The robot's head turns on a disc at the top of the chest. A bent arm rises from the disc, leaves to the rear and holds the head. Design the cover that fills the space between chest and head and turns with the disc.

Datum: the disc's axis and top face. Two M3 tapped holes lie 21 mm to left and right. The fixed plate below is at −10 mm, and the chest's round opening is 103 mm across. The arm is 8 mm thick, on the centreline, and passes out at the back. A 3 mm cable runs along its left side, seen from the front, and leaves above 39 mm. The head's 5 mm pivot pin stands out of the same side, 108 mm up, and ends 13.5 mm from the centreline. The head nods 60 degrees each way about a crosswise axis 108 mm up, sweeping a 54 mm radius.

The cover carries nothing, but it should keep fingers and dust out. It has to go on after the arm. We build 100 a year.

A collar that swivels in a round hole has to be round itself. The foot is 100 mm in diameter, which leaves 1.5 mm to the chest, and it reaches 8 mm below the disc's face, 2 mm clear of the fixed plate. From 20 mm above the disc it narrows to a radius of about 31 mm at the top.

The top is hollowed to a 55 mm radius about the nodding axis. The head's corners clear it by 1 mm, and the gap never exceeds 7 mm.

To pass the arm, a slot 10 mm wide runs from inside the collar out through the back, so the cover drops straight down over it. Above 39 mm the slot widens to the left, to 14 mm from the centreline, for the cable and for the pin, which it passes by 0.5 mm on the way down. Two bosses stand on the disc, with M3 screws sunk from above on a 4 mm floor.

Left open, the slot would let fingers and dust in: at the back it is 10 mm wide from the foot to 39 mm above the disc and 19 mm wide from there to the arm's underside at 47 mm, and beside the arm it leaves 10 mm for a 3 mm cable. In the hollowed top it is open too, 19 mm wide, for about 30 mm in front of the arm. So a second piece, a 3 mm thick PA12 strip, closes the back. It fills the slot from the foot to 43 mm above the disc, where it comes within about 1 mm of the arm, and runs on up the left side to the hollow, leaving 5 mm beside the arm for the cable. It is 0.4 mm clear at each edge, which allows for sintering and paint, and is bonded in with silicone, which can be cut if the cover has to come off. Closed-cell foam, kept below the hollow and stuck to the cover, fills the rest, round arm and cable and in front of the arm. Both go in once cover and cable are in place and before the head gets its shell: first the foam, then the strip, from behind and foot first.

The wall is 3 mm round the side and 2.5 mm in the hollowed top. The hollowed top and the slot make an awkward moulding at 100 a year, so it is sintered in PA12, smoothed and painted. So is the strip, but apart from the cover, as powder could fuse in a gap of 0.4 mm. The program therefore keeps them as two parts: the cover is `result`, and the strip, drawn in its place, is `strip.part`.

The part in CadQuery (millimetres):

```python
"""Neck cover, and the strip that closes its slot. The disc's axis is x = y = 0 and its top face is z = 1232. The front is -y, and left, seen from the front, is -x."""

import cadquery as cq

WALL = 2.5                                    # printed shells
CLEAR = {2: 2.4, 2.5: 2.9, 2.9: 3.4, 3: 3.4, 4: 4.5, 5: 5.5, 6: 6.6, 10: 11}
COUNTERBORE = {2: 4.4, 2.5: 5.2, 2.9: 6.2, 3: 6.2, 4: 8, 5: 9.5}
BOSS_D = 9
NECK_PLATE_Z = (1212, 1222)
NECK_DISC_Z = (1226, 1232)
NECK_COVER_SCREW = 21
NECK_ROWS = [(50, 1252), (41, 1263), (33, 1277), (30, 1298)]          # radius, height
HEAD = (144, 100, 96)
HEAD_Z = 1340
NECK_NOTCH_Z = 1271                                                   # the head's cable leaves the neck above it


def slot(x0, x1, z):
    """A cutter with rounded corners, from z up to the head and out through the back."""
    return (
        cq.Workplane("XY", origin=((x0 + x1) / 2, 23, z))
        .rect(x1 - x0, 74)
        .extrude(HEAD_Z - z)
        .edges("|Z")
        .fillet(2)
    )


def neck_skin(wall=0):
    flare = [(r - 1.2 * wall, z - 0.4 * wall) for r, z in NECK_ROWS]
    foot = NECK_PLATE_Z[1] + 2 - wall
    hollow = (
        cq.Workplane("YZ", origin=(0, 0, HEAD_Z))
        .circle(55 + wall)
        .extrude(HEAD[0], both=True)
    )
    return (
        cq.Workplane("XZ")
        .moveTo(0, foot)
        .lineTo(flare[0][0], foot)
        .lineTo(*flare[0])
        .spline(flare[1:], includeCurrent=True)
        .lineTo(0, flare[-1][1])
        .close()
        .revolve(360, (0, 0, 0), (0, 1, 0))
        .cut(hollow)          # the head nods in this hollow
    )


screws = [(NECK_COVER_SCREW, 0), (-NECK_COVER_SCREW, 0)]
bosses = (
    cq.Workplane("XY", origin=(0, 0, NECK_DISC_Z[1]))
    .pushPoints(screws)
    .circle(BOSS_D / 2)
    .extrude(HEAD_Z - NECK_DISC_Z[1])
)
room = neck_skin(WALL).cut(bosses)

result = (
    neck_skin()
    .cut(room)
    .cut(slot(-5, 5, NECK_PLATE_Z[1]))          # gooseneck
    .cut(slot(-14, 0, NECK_NOTCH_Z))          # cable
    .copyWorkplane(cq.Workplane("XY", origin=(0, 0, HEAD_Z)))
    .pushPoints(screws)
    .cboreHole(CLEAR[3], COUNTERBORE[3], HEAD_Z - NECK_DISC_Z[1] - 4, HEAD_Z - NECK_DISC_Z[1])
)
```
